Wanted: the pivot between a wrench's head and its handle link, 50,000 a year.

Start from the link's front face. The front cheek is 4 mm thick with a 6 mm hole, then comes a 7 mm slot, then the rear cheek, 4 mm thick with a 5 mm hole. The head's web, 6.8 mm thick with a 6 mm hole, lies in the slot and must swing 24 degrees freely at every stroke, for the life of the tool.

A hard backward pull puts an estimated 5.1 kN on the pivot at the rear cheek. The pivot may stand a few millimetres proud on both faces. It must never work loose, and users should not be able to take it out. Oil, damp and grit are normal.

A plain rivet set across both cheeks would squeeze the slot and jam the web. This one has a shoulder instead. The 5.9 mm shank runs through front cheek and web and stops on the inner face of the rear cheek. The 4.9 mm tail passes through that cheek and is set behind it, so setting clamps only 4 mm of solid steel. The shank is 0.25 mm longer than the way to the shoulder's seat, which keeps the domed front head clear of the link.

The weak place is the step: 5,100 N on 18.9 mm² is 270 MPa in shear. Soft steel is marginal there, yet the tail must be soft to be set. I therefore cold head it from 23MnB4 and induction harden the shank past the step, leaving only the end soft.

The front dome is 9 mm across and 2.8 high; the set head is 7.5 by 1.6. The rivet is chrome plated before setting. The plate cracks where the tail is upset, so the set head is then brushed clean of flakes and lacquered against rust.

The model, in OpenSCAD:

```openscad
/*
Pivot rivet, drawn as set.

z = 0 is the underside of the front dome, 0.25 mm in front of the link's front face; the tail points to -Z.
*/

$fn = 96;

HEAD_T = 15;
WEB_T = 6.8;
RIVET_D = 6;
RIVET_TAIL_D = 5;
RIVET_LIFT = 0.25;  // the dome stands clear, so that setting pinches no cheek
SLOT_W = WEB_T + 0.2;
DOME_D = 9;
DOME_H = 2.8;
DOME_RIM = 0.5;

eps = 0.01;

// A round head on z = 0.
module dome(d, height, rim) {
    rise = height - rim;
    r = (pow(d / 2, 2) + pow(rise, 2)) / (2 * rise);
    angle = asin(d / 2 / r);
    steps = 24;
    rotate_extrude()
        polygon(concat(
            [[0, 0], [d / 2, 0]],
            [for (i = [steps:-1:0])
                let (a = angle * i / steps)
                [r * sin(a), height - r + r * cos(a)]]
        ));
}

RIVET_SHOULDER = (HEAD_T + SLOT_W) / 2 + RIVET_LIFT;
RIVET_L = HEAD_T + RIVET_LIFT;
RIVET_SET = [7.5, 1.6, 0.4];  // the set head

module shank() {
    translate([0, 0, -RIVET_SHOULDER])
        cylinder(d = RIVET_D - 0.1, h = RIVET_SHOULDER + eps);
}

module tail() {
    translate([0, 0, -RIVET_L - eps])
        cylinder(d = RIVET_TAIL_D - 0.1, h = RIVET_L + eps);
}

module set_head() {
    translate([0, 0, -RIVET_L])
        mirror([0, 0, 1])
            dome(RIVET_SET[0], RIVET_SET[1], RIVET_SET[2]);
}

module rivet() {
    union() {
        dome(DOME_D, DOME_H, DOME_RIM);
        shank();
        tail();
        set_head();
    }
}

rivet();
```
